Model builders hook a 0.8 mm linkage wire to this one-sided arm, at a choice of distances from 5 mm or less to 13 mm or more from the axis of a micro servo. It goes by thumb onto a spline of 20 teeth, 4.8 mm over the crests and 4.3 mm at the roots, whose end has a 0.35 mm chamfer and stands 3.2 mm above an 11.9 mm turret, and it must have no play. A 2 × 5 mm screw with a 4.5 mm flange holds it, in a hole 4.7 mm deep in the spline; the torque reaches 0.15 N m for seconds, and 1,000,000 arms are needed a year.

No play and a thumb fit call for a slightly springy socket, so the arm is moulded in nylon with its socket 0.03 mm under the spline's diameters.

The socket is 2.2 mm deep, which keeps the hub 1.0 mm above the turret. Allowing for the lead-ins, about 1.5 mm of tooth height carries the torque: 66 N over 20 flanks, or 9 MPa. A 0.9 mm web closes the socket. The screw clamps it against the spline's end and still reaches 4.1 mm into its hole. A 4.8 mm recess takes the flange.

Six 1.0 mm holes run from 4.5 to 14.5 mm at 2 mm steps. The arm is 1.5 mm thick and tapers from 5.4 mm at the axis to a 1.9 mm tip radius, as the bending falls off. With full torque taken at the last hole, 10.3 N bends the section at the first hole with about 17 MPa. The 7 mm hub is 4.0 mm high, and all sides have 1° of draft from the flat outer face.

The part in FreeCAD (millimetres):

```python
"""Single horn."""

import math

import FreeCAD as App
import Part
from FreeCAD import Vector

EDGE_R = 0.2
SPLINE_D = 4.8
SPLINE_ROOT_D = 4.3
SPLINE_TEETH = 20
SPLINE_CHAMFER = 0.35
HUB_D = 7.0
HUB_H = 4.0
ARM_T = 1.5
HORN_DRAFT = 1
SOCKET_DEPTH, HORN_WEB, HORN_SCREW_HOLE = 2.2, 0.9, 2.3
SOCKET_GRIP = 0.03  # under the spline's diameters: a horn pushes on by thumb and stays until it is screwed
HORN_SEAT_D = 4.8
TIP_R, LINK_HOLE, FIRST_LINK, LINK_PITCH = 1.9, 1.0, 4.5, 2.0
SINGLE_ARMS = [(0, 6, 5.4)]


def polar(radius, angle):
    return radius * math.cos(math.radians(angle)), radius * math.sin(math.radians(angle))


def top_edges(shape, height):
    return [e for e in shape.Edges if e.CenterOfMass.z > height - 0.01]


def serration(crest_d, root_d, ridges):
    """Section of a spline or a straight knurl."""
    step, points = 360 / ridges, []
    for ridge in range(ridges):
        for share, diameter in ((-0.12, crest_d), (0.12, crest_d), (0.38, root_d), (0.62, root_d)):
            points.append(Vector(*polar(diameter / 2, (ridge + share) * step), 0))
    return Part.Face(Part.makePolygon(points + [points[0]]))


def output_spline(grip=0):
    return serration(SPLINE_D - grip, SPLINE_ROOT_D - grip, SPLINE_TEETH)


def arm_outline(last, width, z):
    """Outline of an arm at height z, its sides and tip leaning in by the draft."""
    inset = z * math.tan(math.radians(HORN_DRAFT))
    angle = 180 - math.degrees(math.atan(width / 2 / last) + math.acos(TIP_R / math.hypot(width / 2, last)))
    x, y = polar(TIP_R - inset, angle)
    root = width / 2 - inset / math.sin(math.radians(angle))
    start, end = Vector(last + x, y, z), Vector(last + x, -y, z)
    sides = Part.makePolygon([start, Vector(0, root, z), Vector(0, -root, z), end])
    tip = Part.Arc(end, Vector(last + TIP_R - inset, 0, z), start).toShape()
    return Part.Wire(sides.Edges + [tip])


def horn_skin(arms, hub_h):
    """A horn as it lies on its outer face."""
    skin = Part.makeCone(HUB_D / 2, HUB_D / 2 - hub_h * math.tan(math.radians(HORN_DRAFT)), hub_h)
    for direction, holes, width in arms:
        last = FIRST_LINK + (holes - 1) * LINK_PITCH
        arm = Part.makeLoft([arm_outline(last, width, 0), arm_outline(last, width, ARM_T)], True, True)
        arm = arm.makeFillet(EDGE_R, top_edges(arm, ARM_T))
        skin = skin.fuse(arm.rotated(Vector(0, 0, 0), Vector(0, 0, 1), direction))
    skin = skin.removeSplitter()
    return skin.makeFillet(EDGE_R, top_edges(skin, hub_h))


def horn_seat(hub_h):
    """Recess for the head of the horn screw."""
    return Part.makeCylinder(HORN_SEAT_D / 2, hub_h - SOCKET_DEPTH - HORN_WEB)


arms = SINGLE_ARMS
hub_h = HUB_H

part = horn_skin(arms, hub_h)
socket = output_spline(SOCKET_GRIP).translated(Vector(0, 0, hub_h - SOCKET_DEPTH))
part = part.cut(socket.extrude(Vector(0, 0, SOCKET_DEPTH)))
part = part.cut(Part.makeCone(SPLINE_ROOT_D / 2 - 0.05, SPLINE_D / 2 + 0.1, SPLINE_CHAMFER,
                              Vector(0, 0, hub_h - SPLINE_CHAMFER)))
part = part.cut(horn_seat(hub_h))
part = part.cut(Part.makeCylinder(HORN_SCREW_HOLE / 2, hub_h))
for direction, holes, _ in arms:
    for k in range(holes):
        x, y = polar(FIRST_LINK + k * LINK_PITCH, direction)
        part = part.cut(Part.makeCylinder(LINK_HOLE / 2, hub_h, Vector(x, y, 0)))

result = part.removeSplitter()
Part.show(result)
```
